The primary winding of a power transformer ends in two push-on tabs. They need an insulating carrier on the winding itself.

- The carrier lies on the winding's end face, whose flat is 38 mm wide and 29 mm high, with upper and lower edges rounded to 0.76 mm. Winding and carrier are varnished together.
- Two bought brass tabs, 6.3 mm wide, have eyelets 3 mm across and 3 mm long, which are crimped through the carrier. The winding's ends are soldered into them.
- 120 V stands between the tabs, and each carries 12 A. Keep at least 8 mm between their metal.
- Pulling off a connector takes up to 80 N, straight away from the winding.
- The winding may reach 150 °C before its protector opens.
- One per transformer, 200 a year.

Heat rules out most plastics here: the board meets a soldering iron and a winding at up to 150 °C. Glass-epoxy laminate G10 doesn't melt at either, insulates well and bonds to varnish. But it is rated for only about 130 °C in lasting use, 20 short of the winding, so the board is made of its sister grade G11, which is rated for 155 °C. A router cuts it from sheet, with no die to pay for. A laser would char the edges, and char conducts.

It is 3 thick, just as much as the eyelets are long. Plain holes would leave no brass to roll over behind the board, and a rim there would press on the winding's enamel. So both holes are 3.1 wide, which lets the eyelets enter freely, and countersunk at 90° to 5 across on the winding's side. The eyelet's last millimetre then flares into the board and stays below its face. The outline is 38 x 24 with corners of 2. That uses the full width of the winding's flat and stays 2.5 inside its upper and lower edges, clear of their rounding.

The two holes are 20 apart. With tabs 6.3 wide, 13.7 remains between their metal, against the 8 asked. Outside each countersink 6.5 of board is left for crimping.

The varnish alone holds the board. Its face is about 870 mm² with the countersinks, so a pull of 80 N loads the bond with 80 / 870 = 0.09 MPa on average. But a connector pulls on one tab's blade, which stands 10 to the side of the board's middle and 4 above or below it. With section moduli of 24 x 38² / 6 = 5776 mm³ and 38 x 24² / 6 = 3648 mm³, that adds 80 x 10 / 5776 + 80 x 4 / 3648 = 0.23 MPa at the nearest corner. The varnish must hold 0.32 MPa there.

CAD program (CadQuery, mm):

```python
"""Tab board, of G11 laminate. Lies on the primary winding and carries its two tabs."""

import cadquery as cq

CORE_LEG = 38
COIL_H = 29
TAB_BOARD_T = 3
TAB_PITCH = 20
EYELET_HOLE, EYELET_SINK = 3.1, 5  # the eyelets are 3 across, and flare into the countersinks


board = (
    cq.Workplane("XY")
    .box(CORE_LEG, COIL_H - 5, TAB_BOARD_T, centered=(True, True, False))
    .edges("|Z")
    .fillet(2)
    .faces("<Z")  # the winding's side
    .workplane(origin=(0, 0, 0))
    .rarray(TAB_PITCH, 1, 2, 1)
    .cskHole(EYELET_HOLE, EYELET_SINK, 90)
)

result = board
```
